A servo's plastic horn has to drive a fork of a walking robot, and this plate passes the torque from the horn to the fork: up to 0.18 N·m either way when the joint stalls. From the servo axis as datum, the horn has a 7.2 mm hub and two opposite arms, each reaching 16 mm, 1.5 mm thick and tapering from 6 mm wide at the axis to 4 mm at a round tip; it is put in along the axis from outside and lies against a 4 mm fork plate that also backs this part. The fork's base starts 21.5 mm from the axis, is 4 mm thick and has an opening 5.15 mm wide on the centre line. Four sit in each robot, so 400 a year, all used indoors.

Screws through such small arms would be fiddly in every joint, so I let the shape carry the torque. One arm lies in a tapered slot that is open to the outside, and the horn drops in along the axis.

At stall the arm presses near its tip, about 14 mm out: 0.18 / 0.014 = 13 N. That point is only 7.5 mm from the fork's base, so the wood beside the slot hardly bends. Laser-cut 4 mm birch plywood is ample, and deeper than the arm is thick.

The slot has 0.1 mm of room on each side at the axis and 0.18 mm near the tip, which lets the joint rock about 0.7° each way. It ends at 17.3 mm, leaving 4.2 mm of wood to the base.

The plate stops 1 mm past the axis and is open there, 7.4 mm wide, so the second arm sticks out freely. A 5 mm tab enters the base, and the plate's face is glued to the fork plate.

CAD program (CadQuery, mm):

```python
"""Horn plate."""

import cadquery as cq

T = 4  # birch plywood; every notch and mortise follows the sheet's measured thickness
HORN_ROOT_W, HORN_TIP_W = 6, 4
HUB_D = 7.2
HUB_HOLE = HUB_D + 0.2
PLATE_TAB_W = 5
AXIS_H = 21.5  # the servo axis from the fork's base
HORN_PLATE_W, HORN_PLATE_END, HORN_PLATE_BEVEL = 21.5, 1, 5
HORN_SLOT_END, HORN_SLOT_PLAY = 17.3, 0.1


def lug(width, end, bevel):
    """A plate from the base at y = AXIS_H to a bevelled end beyond the axis."""
    half = [(width / 2 - bevel, -end), (width / 2, bevel - end), (width / 2, AXIS_H)]
    outline = half + [(-x, y) for x, y in reversed(half)]
    return cq.Workplane("XY").polyline(outline).close().extrude(T)


def arm(reach, play=0.0):
    """One arm of a horn, tapering from the axis along +y to a round tip."""
    tip, root, centre = HORN_TIP_W / 2 + play, HORN_ROOT_W / 2 + play, reach - HORN_TIP_W / 2 - play
    return (
        cq.Workplane("XY")
        .moveTo(root, 0)
        .lineTo(tip, centre)
        .threePointArc((0, centre + tip), (-tip, centre))
        .lineTo(-root, 0)
        .close()
        .extrude(T)
    )


tab = cq.Workplane("XY").center(0, AXIS_H + T / 2).rect(PLATE_TAB_W, T).extrude(T)

# the hub's hole, open to the plate's end
hub = (
    cq.Workplane("XY")
    .moveTo(-HUB_HOLE / 2, -HORN_PLATE_END)
    .lineTo(-HUB_HOLE / 2, 0)
    .threePointArc((0, HUB_HOLE / 2), (HUB_HOLE / 2, 0))
    .lineTo(HUB_HOLE / 2, -HORN_PLATE_END)
    .close()
    .extrude(T)
)

result = (
    lug(HORN_PLATE_W, HORN_PLATE_END, HORN_PLATE_BEVEL)
    .union(tab)
    .cut(arm(HORN_SLOT_END, HORN_SLOT_PLAY))
    .cut(hub)
)
```
